Wheel rim for an indoor toy car, 200,000 a year. Measure from the wheel's mid-plane, outboard positive.

- Drive: a steel hexagon, 12 mm across flats and 6 mm long, from -0.8 to 5.2 mm.
- Clamping: an M4 lock nut, 5 mm high, turned by a 7 mm socket. The axle's thread ends at 13.7 mm.
- Tyre: soft rubber-like moulding with two beads. The outer is 2.6 mm wide, 27.8 mm in inner radius, with its outboard face at 15.5 mm. From there to 18 mm, the tyre's side surrounds the rim at a radius of 33 mm. The inner lies from -20.5 to -18 mm, 27.5 mm in radius. Both must be stretched on and stay put without cement.
- Room: inboard of -1 mm, a radius of 24 mm belongs to the suspension. Outboard, stay within 25 mm.
- Loads: 0.2 N m of drive, 12 N radially in a bump.
- The outer face is seen; it should look like an open, spoked wheel.

ABS takes these small loads and gives a good visible face, so the rim is one injection moulding.

The hexagon sits in a pocket 12.25 mm across flats. Between it and the nut lies a 2.5 mm floor, so the nut bears at 7.7 mm and 1 mm of thread shows beyond it. The well round the nut is 12.6 mm wide for the socket.

The outer bead's seat has a radius of 29 mm, which stretches the tyre by 4%. A flange holds that bead outboard, and a 0.7 mm hump inboard keeps it from creeping off. The hump makes the seat an undercut along the pull, so two slides form the seat.

Six slotted spokes dish down from the lip to the hub. They only look open: a 2 mm web behind them closes the wheel and joins hub to barrel. The spokes meet web and barrel with 0.8 mm radii.

The lip is a flat ring from 15.5 to 18 mm, 2.5 mm thick, and the spokes end level with it. A conical lip would be solid, about 4.5 mm thick on a 2.3 mm barrel, and would sink on the face that is seen.

The part in build123d (millimetres):

```python
"""Rim. Six slotted spokes stand on a closed web, and dish down from the flat lip to the hub."""

import math
from build123d import *

RIB_DRAFT = 0.6
COVE = 1
WHEEL_Y = 99
TYRE_HALF = 18
RIM_R, LIP_R, RIM_BACK, SPOKES = 33, 26.5, -20.5, 6
BEAD_R = 29
BEAD_W = 2.6
HUMP = 0.7
WHEEL_HEX = 12
HEX_L = 6
SEAT_Y = 98.2
NUT_Y = 106.7
SUB = Mode.SUBTRACT


def polar(r, degrees, origin=(0, 0)):
    return origin[0] + r * math.cos(math.radians(degrees)), origin[1] + r * math.sin(math.radians(degrees))


def tan(degrees):
    return math.tan(math.radians(degrees))


def XY(z):
    return Plane.XY.offset(z)


def rod(d, a, b, draft=0.0, mode=Mode.ADD):
    """A round boss or pin from a to b, d across at a and narrower toward b by the draft."""
    way = Vector(b) - Vector(a)
    plane = Plane(a, z_dir=way)
    add(Solid.make_cone(d / 2, d / 2 - way.length * tan(draft), way.length, plane) if draft else Solid.make_cylinder(d / 2, way.length, plane), mode=mode)


def bore(d, a, b, draft=0.0):
    rod(d, a, b, draft, SUB)


def outline(plane, points, r=0.0):
    """A closed figure of straight lines, its corners rounded by r; a point's third number rounds that corner alone."""
    plain = [point[:2] for point in points]
    face = Face(Wire.make_polygon(plain))
    face = face if face.normal_at().Z > 0 else Face(Wire.make_polygon(plain[::-1]))
    for u, v, radius in (point for point in points if len(point) == 3):
        face = face.fillet_2d(radius, face.vertices().sort_by_distance((u, v, 0))[:1])
    return plane * (face.fillet_2d(r, face.vertices()) if r else face)


def hexagon(plane, flats):
    return outline(plane, [polar(flats / math.sqrt(3), 60 * k) for k in range(6)])


def spun(points, mode=Mode.ADD, plane=Plane.XZ, r=0.0):
    """Revolves a figure of (radius, height) points about the plane's second axis."""
    revolve(outline(plane, points, r), Axis(plane.origin, plane.y_dir), mode=mode)


def edges_at(part, axis, level):
    """The edges that lie flat at that level along the axis."""
    return part.edges().filter_by(lambda edge: all(abs((edge @ t).dot(axis.direction) - level) < 1e-3 for t in (0, 0.5, 1)))


RIM_SEAT, RIM_NUT = SEAT_Y - WHEEL_Y, NUT_Y - WHEEL_Y
RIM_WEB, RIM_FLANGE = (4, 6), TYRE_HALF - 2.5  # the web closes the rim behind its spokes
RIM_HUMP = RIM_FLANGE - BEAD_W - 0.1
NUT_WELL = 12.6  # takes a 7 mm socket
SPOKE_COVE = 0.8  # where the spokes meet the web and the barrel
AXLE_M = 4

back, front = RIM_WEB
with BuildPart() as rim:
    with BuildSketch(Plane.XZ):
        with BuildLine():
            face = Spline((7, 11), (14, 13), (21, 16.5), (LIP_R - 1.5, TYRE_HALF))  # from there the spokes run level into the lip
            Polyline(face @ 1, (LIP_R + 1, TYRE_HALF), (LIP_R + 1, back + 1), (7, back + 1), face @ 0)
        make_face()
    revolve(axis=Axis.Z)
    with BuildSketch(XY(back)):
        with PolarLocations(0, SPOKES):
            add(outline(Plane.XY, [(0, -3.3), (31.8, -4.8), (31.8, 4.8), (0, 3.3)], 3.1))
    extrude(amount=20, taper=RIB_DRAFT, mode=Mode.INTERSECT)
    with BuildSketch(XY(back + 20)):
        with PolarLocations(18, SPOKES):
            SlotOverall(15.6, 5)
    extrude(amount=-20, taper=RIB_DRAFT, mode=SUB)
    spun([(LIP_R + 0.3, RIM_BACK), (BEAD_R - 0.35, RIM_BACK), (BEAD_R - 0.05, RIM_HUMP - 4), (BEAD_R + HUMP, RIM_HUMP), (BEAD_R, RIM_HUMP), (BEAD_R, RIM_FLANGE),
          (RIM_R, RIM_FLANGE), (RIM_R - 0.1, TYRE_HALF), (LIP_R + 0.3, TYRE_HALF), (LIP_R, front), (8.7, front), (8.1, 11.8), (NUT_WELL / 2 + 0.1, 11.8), (NUT_WELL / 2, RIM_NUT, COVE / 2),
          (0, RIM_NUT), (0, RIM_SEAT), (8.7, RIM_SEAT), (8.8, back, COVE), (LIP_R, back, COVE)])
    spoke_ends = rim.edges().filter_by(lambda edge: edge.bounding_box().min.Z < front + 0.1 < TYRE_HALF - 0.1 < edge.bounding_box().max.Z and edge.bounding_box().min.Z > back + 1)
    fillet(edges_at(rim, Axis.Z, front) + spoke_ends, SPOKE_COVE)
    extrude(hexagon(XY(RIM_SEAT), WHEEL_HEX + 0.25), HEX_L, taper=RIB_DRAFT, mode=SUB)
    bore(AXLE_M + 0.3, (0, 0, 0), (0, 0, RIM_NUT))

result = rim.part
```
